Two identical posts hold the top of a plastic front panel on a floor-cleaning robot; the panel comes off for access to the fuses.

Each post stands on a steel chassis plate whose top is at z 335 and whose front edge is at y = -320 (y runs rearward, z up from the floor). The posts' centres are at x = ±73. The panel's 3 mm wall lies against the post's front face at y = -320, and an M6 screw comes through it from the front at z 467.

Someone leaning on the panel pushes each post back with 100 N at the screw. It should give less than 1 mm.

Keep each post between 45 and 100 mm from the centre plane and in front of y = -290, since fuses and battery leads lie beyond. The height may reach z 500. 300 posts a year.

A post this small can be a plain flat bar shape, so I laser-cut it from 6.35 mm S235 plate and weld its foot to the chassis plate, flush with the front edge.

Thickness settles everything. The push acts 132 mm above the foot. At 24 mm wide the stress there is 100 x 132 / (24 x 6.35² / 6) = 82 MPa, and the top gives 100 x 132³ / (3 x 210,000 x 512) = 0.7 mm. In 4.76 mm plate it would give 1.7 mm, too much.

The same thickness holds about six turns of M6 thread. The screw goes straight into a tapped hole, and nobody has to hold a nut behind it when the panel comes off.

The post ends at z 482, 15 mm above the screw, with its top corners rounded to 8 mm.

CAD program (build123d, mm):

```python
"""Panel post, drawn at x = 0; the two copies are moved to x = -73 and x = 73."""

from build123d import *

SIDES = (-1, 1)  # right, left
Y = Vector(0, 1, 0)
Z = Vector(0, 0, 1)
DOWN = (Align.CENTER, Align.CENTER, Align.MAX)
THICK = 6.35
SHELL = 3


def on(point, way=Z, x_dir=None):
    """A place at a point, with its z along a way."""
    return Location(Plane(origin=point, x_dir=x_dir, z_dir=way))


def sunk(places, depth):
    """The same places, further along their -z."""
    return [at * Pos(0, 0, -depth) for at in places]


def pair(half):
    """The corners of a symmetric outline, from those of its +x half."""
    return half + [(-p[0], *p[1:]) for p in half[::-1] if p[0]]


def outline(corners):
    """A face from corners (u, v) or (u, v, radius)."""
    with BuildSketch() as sketch:
        turning = sum(a[0] * b[1] - a[1] * b[0] for a, b in zip(corners, corners[1:] + corners[:1]))
        Polygon(*[p[:2] for p in corners[::1 if turning > 0 else -1]], align=None)
        for u, v, *radius in corners:
            if radius and radius[0]:
                fillet(sketch.vertices().sort_by_distance((u, v, 0))[0], radius[0])
    return sketch.sketch.face()


def prism(face, plane, start, end):
    """A face laid on a plane and drawn from start to end along the plane's normal."""
    return Solid.extrude(plane.offset(start) * face, plane.z_dir * (end - start))


def lengthwise(face, y0, y1):
    """A front view (x, z) drawn along y."""
    return prism(face, Plane.XZ, -y1, -y0)


def drill(places, d, depth, lead=0):
    """Holes in the part being built, from `lead` above each place to `depth` below it."""
    with Locations(*sunk(places, -lead)):
        Cylinder(d / 2, depth + lead, align=DOWN, mode=Mode.SUBTRACT)


FLOOR_Z = 335
PANEL_BACK = -320
PANEL_SCREWS = [on((s * 73, PANEL_BACK - SHELL, 467), -Y) for s in SIDES]
POST_SIZE = (24, 482)

with BuildPart() as post:
    add(lengthwise(outline(pair([(POST_SIZE[0] / 2, FLOOR_Z), (POST_SIZE[0] / 2, POST_SIZE[1], 8)])), PANEL_BACK, PANEL_BACK + THICK))
    drill([Pos(-PANEL_SCREWS[1].position.X) * PANEL_SCREWS[1]], 6, 10)

result = post.part
```
